A satellite receiver with a built-in compass, a 66 mm disc of 48 g, has to stand level on top of a drone's pod with its flat underside 8 mm above the skin. The support passes through a 12.2 mm hole in the 1 mm plastic deck and, below it, through a 12.2 mm hole in a 4 mm plywood bracket whose top is about 14 mm under the deck's outer surface. It is glued into both holes. The deck falls 2.5° toward the tail here. The receiver's 4 mm lead, in sleeving 6.9 mm across, runs down inside. An open hatch comes to rest on the receiver, so the support must not rock. It stands outdoors; 100 a year.

Every feature is round and on one axis, so I turn the part from 6061-T6 bar. Aluminium is not magnetic, which matters right under a compass. White paint protects it outdoors; the faces to be glued stay bare.

The 12 mm shank reaches 20 mm below the deck, through both holes. A 1 mm skin alone would let the receiver rock; the deck and the bracket together hold the shank at two heights. The 0.2 mm of play in the holes would still let it lean 0.6°, so glue fills both; it also keeps the mast from turning or lifting out. A 0.5 mm chamfer leads its foot into the holes.

A 17 mm collar sits on the deck and sets the height. The shank stands upright and the deck slopes, so the collar meets it at its front edge, and glue fills the wedge behind, about 0.7 mm at the rear. Above it a flange, 26 mm across and 2 mm thick, gives about 490 mm² of flat face for sticking on the receiver. The whole part is 28 mm long.

A 7 mm bore runs right through for the lead in its sleeving, so no cable shows outside.

The part in CadQuery (millimetres):

```python
"""Mast. Z runs up from the shank's foot, and the collar meets the deck at z = 20. MAST_Z and PUCK_Z are the heights of the foot and of the receiver's underside on the drone."""

import cadquery as cq

MAST_D = 12
MAST_Z = 340
PUCK_Z = 368
MAST_COLLAR, MAST_TOP, MAST_BORE = (17, 20), (26, 2), 7


def turned(profile):
    """A piece turned about Z from its half section (radius, z)."""
    return cq.Workplane("XZ").polyline(profile).close().revolve(360, (0, 0), (0, 1))


(collar, at), (top, thick), high, r = MAST_COLLAR, MAST_TOP, PUCK_Z - MAST_Z, MAST_D / 2

result = turned([(MAST_BORE / 2, 0), (r - 0.5, 0), (r, 0.5), (r, at), (collar / 2, at), (collar / 2, high - thick), (top / 2, high - thick), (top / 2, high), (MAST_BORE / 2, high)])
```
